A servo motor stands out of the side of a robot's elbow and needs a cover against dust, splashes and knocks from crates. Positions are (across, up) in mm from the motor's axis, and "out" is from the joint face.

- Joint face: a disc of about 113 radius, joined to two corners of about 13 radius at (±74, 148). A rubber gasket lies on it.
- The face has a 190 mm round recess, and a cable window 68 wide from 114 to 148 up. Both must be enclosed.
- M5 threads: (±66, −85), (±104, −12), (±74, 140).
- Motor body: 150 square with a notch of 26 x 26 out of each corner, to 98 out. Encoder cap: 84 diameter, to 130 out.
- Encoder plug: on the cap's side, to 48 across, between 105 and 123 out. Its 6 mm lead bends out to about 75 across.
- Power plug: to 138 up, between 8 and 66 out. Both plugs' leads come through the cable window.
- The 3 kW motor sheds its heat inside.
- The hood comes off for service.
- 150 a year.

At 150 a year, a deep shell with a stiff flange suits sand casting. A356 aluminium is light at the elbow and passes part of the motor's heat outward. With 0.14 m² of surface and about 10 W/m²K, the hood sheds some 56 W at 40 K above the air. At its full 3 kW the motor loses about 330 W, if it is 90% efficient. The rest must leave through the motor's flange into the elbow, so the winding's temperature has to be measured on the hardest duty before release.

The shell is 188 mm wide round the motor and narrows upward, where only the power plug and the two leads need room. It is 140 mm deep. Inside it is 136 mm, and the squeezed gasket adds 0.8 mm, so the encoder cap has 6.8 mm to spare. The outside has 1° of draft and the inside half that, so the wall goes from 5.6 mm at the flange to about 4.4 mm at the roof. A sand core shapes the inside, as half a degree is too little to draw a pattern out of moulding sand so deep. Broad bevels round the roof replace sharp edges that crates would catch.

The flange is 6 mm thick and follows the joint face, so it covers both the recess and the window. Its underside is milled flat for the gasket. Under each of the six M5 heads it is milled down to 5.5 mm, because a head would not sit square on a rough casting.

The model, in CadQuery:

```python
"""Motor hood.

x is across and y up from the motor's axis. z is out from the hood's underside, which the gasket holds 0.8 off the joint face.
"""

import math
import cadquery as cq

DRAFT = 1  # of the sand castings
WEB_R = 115
HOOD_DEPTH, HOOD_FLANGE_T = 140, 6  # the hood's depth and its flange's thickness
HOOD_FACED = 5.5  # its flange under the screws' heads


def polar(r, angle):
    return r * math.cos(math.radians(angle)), r * math.sin(math.radians(angle))


CLEARANCE = {3: 3.4, 4: 4.5, 5: 5.5, 6: 6.6, 8: 9, 10: 11, 12: 13}

HOOD_SPOTS = [(s * u, v) for u, v in ((66, -85), (104, -12), (74, 140)) for s in (1, -1)]
HOOD = ((-36, -104), (36, -104), (94, -48), (94, 22), (58, 160), (-58, 160), (-94, 22), (-94, -48))
HOOD_FLANGE = ((0, 0, WEB_R - 2), (74, 148, 13.5), (-74, 148, 13.5))


def hood_outline():
    corners = cq.Wire.makePolygon([cq.Vector(x, y, -2) for x, y in HOOD], close=True)
    return corners.fillet2D(22, corners.Vertices())


def hood_flange():
    """The flange inside a string round the circles (u, v, radius)."""
    (_, _, web_r), (u, v, r), _ = HOOD_FLANGE
    normal = math.degrees(math.atan2(v, u) - math.acos((web_r - r) / math.hypot(u, v)))
    web_x, web_y = polar(web_r, normal)
    start_x, start_y = polar(r, normal)
    middle_x, middle_y = polar(r, (normal + 90) / 2)
    return (
        cq.Workplane("XY", origin=(0, 0, -2))
        .moveTo(-web_x, web_y)
        .threePointArc((0, -web_r), (web_x, web_y))
        .lineTo(u + start_x, v + start_y)
        .threePointArc((u + middle_x, v + middle_y), (u, v + r))
        .lineTo(-u, v + r)
        .threePointArc((-u - middle_x, v + middle_y), (-u - start_x, v + start_y))
        .close()
        .extrude(HOOD_FLANGE_T + 2, taper=2)
    )


def hood_body():
    hood = (
        cq.Workplane("XY", origin=(0, 0, -2))
        .add(hood_outline())
        .toPending()
        .extrude(HOOD_DEPTH + 2, taper=DRAFT)
        .faces(">Z")
        .edges()
        .chamfer(12)
    )
    return hood.union(hood_flange())


HOOD_SPOT_FACE_D, HOOD_SEAT_R = 56, 5.5  # a disc cutter reaches round the flange's rim, so far past each screw
HOOD_OUTWARD = (-50, -130, -5, -175, 10, 170)  # the way from each screw to the rim


def hood_room():
    # the wall thins toward the roof
    return (
        cq.Workplane("XY", origin=(0, 0, -2))
        .add(hood_outline())
        .toPending()
        .offset2D(-5.6)
        .extrude(HOOD_DEPTH - 2, taper=DRAFT / 2)
        .faces(">Z")
        .edges()
        .chamfer(10)
    )


joint_face = cq.Workplane("XY").rect(1200, 1200).extrude(-9)  # the hood's milled underside

cutter_spots = []
for (u, v), way in zip(HOOD_SPOTS, HOOD_OUTWARD):
    dx, dy = polar(HOOD_SPOT_FACE_D / 2 - HOOD_SEAT_R, way)
    cutter_spots.append((u + dx, v + dy))
spot_faces = cq.Workplane("XY", origin=(0, 0, HOOD_FACED)).pushPoints(cutter_spots).circle(HOOD_SPOT_FACE_D / 2).extrude(6)

screw_holes = cq.Workplane("XY", origin=(0, 0, HOOD_FACED)).pushPoints(HOOD_SPOTS).circle(CLEARANCE[5] / 2).extrude(-(HOOD_FACED + 2))

cover = hood_body().cut(hood_room()).cut(joint_face).cut(spot_faces).cut(screw_holes)

result = cover
```
